- Carries torque from a small gear motor to a robot's wheel, without play. Datum: the gearbox's outer face, measured outwards along the shaft.
- Shaft: 5.4 mm with two flats 3.7 mm apart, ending at 9 mm in a 0.3 mm chamfer. A fixed boss round it stands 0.6 mm out.
- Wheel hub: end face at 10.5 mm, 11.4 mm across. In it is a hexagon socket, 7 mm across flats and 7.2 mm deep, narrowing by 0.5° a side, its mouth opened to 8.2 mm.
- A 2.5 mm screw on the axis pulls the wheel towards the shaft's end with up to 250 N. It must carry no torque.
- Torque: 0.02 N·m for good, 0.08 N·m at stall, both ways. Wheel load: 4 N at 24.2 mm.
- Pushed together by hand; dry rooms.
- 8,000 a year.

Play-free fits on both ends, made by hand pressure, need a tough plastic that yields a little: moulded PA6.

The piece is 16.5 mm long and starts 1 mm from the gearbox, clear of the boss. An 8.8 mm sleeve takes the shaft 8 mm deep, so the shaft's end meets the socket's floor. A hexagon 7 mm long fills the hub.

The walls have 0.1 mm of play, and six small crush ribs in each fit are 0.15 mm tight. Those on the flats stand 1.2 mm off the middle, so they resist turning. At stall, two ribs 2.4 mm apart on the shaft's flats each take 80 / 2.4 = 33 N.

Between the two fits is a flange, 11.4 mm wide and 1.2 mm thick. The screw draws the hub against it over 48 mm², so 250 N gives 5 MPa. The same force goes on through the socket's floor to the shaft's end, where only 7.6 mm² bears: 250 / 7.6 = 33 MPa. PA6 that has taken up moisture from the air yields at about 45 MPa, so the floor holds, but it will creep and ease the clamp somewhat. A 2.8 mm hole passes the screw freely.

The mould parts at the flange's back.

The model, in CadQuery:

```python
"""Coupling. The end toward the gearbox lies on z = 0."""

import math
import cadquery as cq

TRACK = 168
CARRIER_W = 82  # over the two motor brackets of one axle; a gearbox is screwed to the outside of each
DRAFT = 1
HUB_Z = 13.7
HEX_AF, HEX_L = 7, 7
HEX_DRAFT = 0.5
CENTRE_HOLE = 2.8
COUPLING_D = 8.8
COUPLING_GAP = 1  # to the gearbox
SEAT_D, SEAT_T = 11.4, 1.2  # the flange that the wheel's hub is drawn against, with 48 mm2
RIB_PLAY, RIB_PRESS = 0.1, 0.15  # across both fits: the walls' play
RIB_R, RIB_AT = 0.3, 1.2  # the ribs stand off the middle of their flats, so that they carry torque
BOX_T = 18.8
SHAFT_D, SHAFT_FLAT, SHAFT_OUT = 5.4, 3.7, 9
WHEEL_AT = (TRACK - CARRIER_W) / 2  # the wheel's middle plane
COUPLING_L = WHEEL_AT - HUB_Z - BOX_T - COUPLING_GAP
SOCKET_L = SHAFT_OUT - COUPLING_GAP
SLOPE = math.tan(math.radians(DRAFT))


def pair(x, y):
    return [(-x, y), (x, y)]


def four(x, y):
    return pair(x, -y) + pair(x, y)


def drafted(d, height):
    """Root radius, tip radius and height of a moulded boss, or of the pin that cores a hole."""
    return d / 2, d / 2 - SLOPE * height, height


def cone(r1, r2, height, z=0):
    """A cone that stands on the height z."""
    return cq.Workplane(obj=cq.Solid.makeCone(r1, r2, height, cq.Vector(0, 0, z)))


def coupling_socket():
    """The room for the TT motor's 5.4 shaft with flats 3.7 apart, and for its lead-in."""
    sunk = RIB_R - RIB_PRESS / 2
    ribs = (
        cq.Workplane("XY")
        .pushPoints(four(SHAFT_FLAT / 2 + sunk, RIB_AT) + [(0, s * (SHAFT_D / 2 + sunk)) for s in (-1, 1)])
        .circle(RIB_R)
        .extrude(SOCKET_L)
    )
    return (
        cq.Workplane("XY")
        .circle((SHAFT_D + RIB_PLAY) / 2)
        .extrude(SOCKET_L)
        .intersect(cq.Workplane("XY").rect(SHAFT_FLAT + RIB_PLAY, COUPLING_D).extrude(SOCKET_L))
        .cut(ribs)
        .union(cone(SHAFT_D / 2 + 0.4, SHAFT_FLAT / 2 - 0.2, 1))
    )


neck, rib_x = COUPLING_L - SEAT_T, (HEX_AF + RIB_PRESS) / 2 - RIB_R

hexagon = (
    cq.Workplane("XY", origin=(0, 0, COUPLING_L))
    .polygon(6, (HEX_AF - RIB_PLAY) / math.cos(math.radians(30)))
    .extrude(HEX_L, taper=HEX_DRAFT)
)
rib = cq.Solid.makeCone(RIB_R, RIB_R - HEX_L * math.tan(math.radians(HEX_DRAFT)), HEX_L)
for side in (-1, 1):
    rib_angle = side * (30 + math.degrees(math.atan2(RIB_AT, rib_x)))
    hexagon = hexagon.union(
        cq.Workplane("XY", origin=(0, 0, COUPLING_L))
        .polarArray(math.hypot(rib_x, RIB_AT), rib_angle, 360, 3)
        .eachpoint(lambda loc: rib.moved(loc), True)
    )
hexagon = hexagon.intersect(cone(HEX_AF / 2 + HEX_L - 0.3, HEX_AF / 2 - 0.3, HEX_L, COUPLING_L))  # lead-in

result = (
    cone(COUPLING_D / 2 - 0.05, COUPLING_D / 2 + 0.05, neck)
    .union(cone(*drafted(SEAT_D, SEAT_T), neck))
    .union(hexagon)
    .cut(coupling_socket())
    .cut(cone(CENTRE_HOLE / 2, CENTRE_HOLE / 2 + 0.1, COUPLING_L + HEX_L - SOCKET_L, SOCKET_L))
)
```
